This is the first gear of a planetary reducer. It turns at 3,000 rpm with a steel hub, 20 mm outside, that grips the motor's shaft. The hub's front face is the datum: behind it a 9 mm JS6 bore runs 6 mm deep and opens into the motor's bore, and no grease may pass that way.

Ahead of the datum, the gear goes through a 14 mm hole in a fixed plate, then meets three 26-tooth planets that run from 1.4 to 9.8 mm. They are module 0.6, shifted by +0.24, 13.5 mm off the axis. A carrier turning at a fifth of the speed starts at 10.4 mm. With a 72-tooth ring the stage must give 5:1. The gear carries 1.4 N m, 2.6 in an emergency stop, and is fed blind between the planets. Yearly number: 1,500.

For 5:1 with a 72-tooth ring the gear needs 18 teeth. They are shifted outward by 0.3 modules to suit the planets and turned to 12.3 mm over the tips, which passes the 14 mm hole.

A round shank pressed into the hub passes the torque and plugs the bore against grease. At 9.02 mm it has 0.02 mm of interference. That is about 186 MPa of pressure, which holds some 12 N m with friction of 0.1, and about 8 at the loosest fit, against 2.6. The shank is thinner than the teeth's root circle of 9.66 mm, so the hob leaves it round.

I use 16MnCr5, hobbed, case hardened and ground on the shank, with a centre hole in each end. The teeth are 9.8 mm long, 0.6 mm short of the carrier, and end in a cone that leads them between the planets.

CAD program (build123d, mm):

```python
"""Input sun."""

import math
from build123d import *

PRESS = 0.02  # interference of the shank in the hub
BREAK = 0.3  # chamfer of the shank's end
DRILL_POINT = 140  # blind holes end in a carbide drill's point
CENTRE_D, CENTRE_MOUTH, CENTRE_L, CENTRE_ANGLE = 2, 4.25, 4, 60
MODULE = 0.6
PRESSURE_ANGLE = 20
SUN_TEETH = 18
SUN_SHIFT = 0.3
BACKLASH = 0.04  # in each mesh, half off each wheel
ROOT_ROUND = 0.2  # height of the rounded root of a hobbed tooth
SUN_D = 12.3
IN_SUN_W = 9.8
SUN_NOSE_D, SUN_NOSE_L = 9.5, 0.5  # a cone over the whole depth of the teeth leads each sun in between its planets
STUB_L = 6
SHANK_D = 9


def polar(radius, angle):
    return radius * math.cos(math.radians(angle)), radius * math.sin(math.radians(angle))


def half_section(*corners):
    """The sketch of a turned piece, through corners (diameter, z)."""
    with BuildSketch(Plane.XZ) as section:
        with BuildLine():
            Polyline([(d / 2, z) for d, z in corners], close=True)
        make_face()
    return section.sketch


def rims(piece, *circles):
    """The round edges of a piece that have these (diameter, z)."""
    rounds = piece.edges().filter_by(GeomType.CIRCLE)
    return [e for e in rounds if any(abs(2 * e.radius - d) < 1e-4 and abs(e.arc_center.Z - z) < 1e-4 for d, z in circles)]


def point_length(d):
    return d / 2 / math.tan(math.radians(DRILL_POINT / 2))


def centre_hole():
    """The room of a centre hole below z = 0."""
    cone = (CENTRE_MOUTH - CENTRE_D) / 2 / math.tan(math.radians(CENTRE_ANGLE / 2))
    with BuildPart() as hole:
        revolve(half_section((0, 0), (CENTRE_MOUTH, 0), (CENTRE_D, -cone), (CENTRE_D, -CENTRE_L), (0, -CENTRE_L - point_length(CENTRE_D))), Axis.Z)
    return hole.part


def flank(teeth, thickness, low, high):
    """Points (radius, angle from the tooth's middle) of an involute flank; it runs radially under the base circle."""
    alpha = math.radians(PRESSURE_ANGLE)
    base = MODULE * teeth / 2 * math.cos(alpha)
    foot = thickness / (MODULE * teeth) + math.tan(alpha) - alpha
    first, last = (math.sqrt(max((r / base) ** 2 - 1, 0)) for r in (low, high))
    rolls = [math.sqrt(first**2 + (last**2 - first**2) * k / 5) for k in range(6)]
    points = [(base * math.hypot(1, roll), math.degrees(foot - roll + math.atan(roll))) for roll in rolls]
    return [(low, points[0][1])] * (low < base - 0.1) + points


def toothed(teeth, points, root, tip):
    """The sketch of a wheel with that flank between the radii root and tip; a tooth stands on +x."""
    pitch = 360 / teeth
    with BuildSketch() as wheel:
        with BuildLine():
            for k in range(teeth):
                rising = [polar(r, k * pitch - a) for r, a in points]
                falling = [polar(r, k * pitch + a) for r, a in points]
                Spline(rising)
                ThreePointArc(rising[-1], polar(tip, k * pitch), falling[-1])
                Spline(falling)
                ThreePointArc(falling[0], polar(root, (k + 0.5) * pitch), polar(points[0][0], (k + 1) * pitch - points[0][1]))
        make_face()
    return wheel.sketch


def tooth_thickness(shift):
    """On the reference circle, without backlash."""
    return MODULE * (math.pi / 2 + 2 * shift * math.tan(math.radians(PRESSURE_ANGLE)))


def hobbed(teeth, shift):
    """The sketch of a hobbed wheel; its tips run just past the blank, which gives them their diameter."""
    root, tip = MODULE * (teeth / 2 + shift - 1.25), MODULE * (teeth / 2 + shift + 1.1)
    return toothed(teeth, flank(teeth, tooth_thickness(shift) - BACKLASH / 2, root + ROOT_ROUND, tip), root, tip)


width = IN_SUN_W
stub = SHANK_D + PRESS

with BuildPart() as wheel:
    revolve(half_section((0, -STUB_L), (stub, -STUB_L), (stub, 0), (SUN_D, 0), (SUN_D, width - SUN_NOSE_L), (SUN_NOSE_D, width), (0, width)), Axis.Z)
    chamfer(rims(wheel, (stub, -STUB_L)), BREAK)
    with Locations(Location((0, 0, width)), Location((0, 0, -STUB_L), (180, 0, 0))):
        add(centre_hole(), mode=Mode.SUBTRACT)
    extrude(hobbed(SUN_TEETH, SUN_SHIFT), width + STUB_L, both=True, mode=Mode.INTERSECT)

result = wheel.part
```
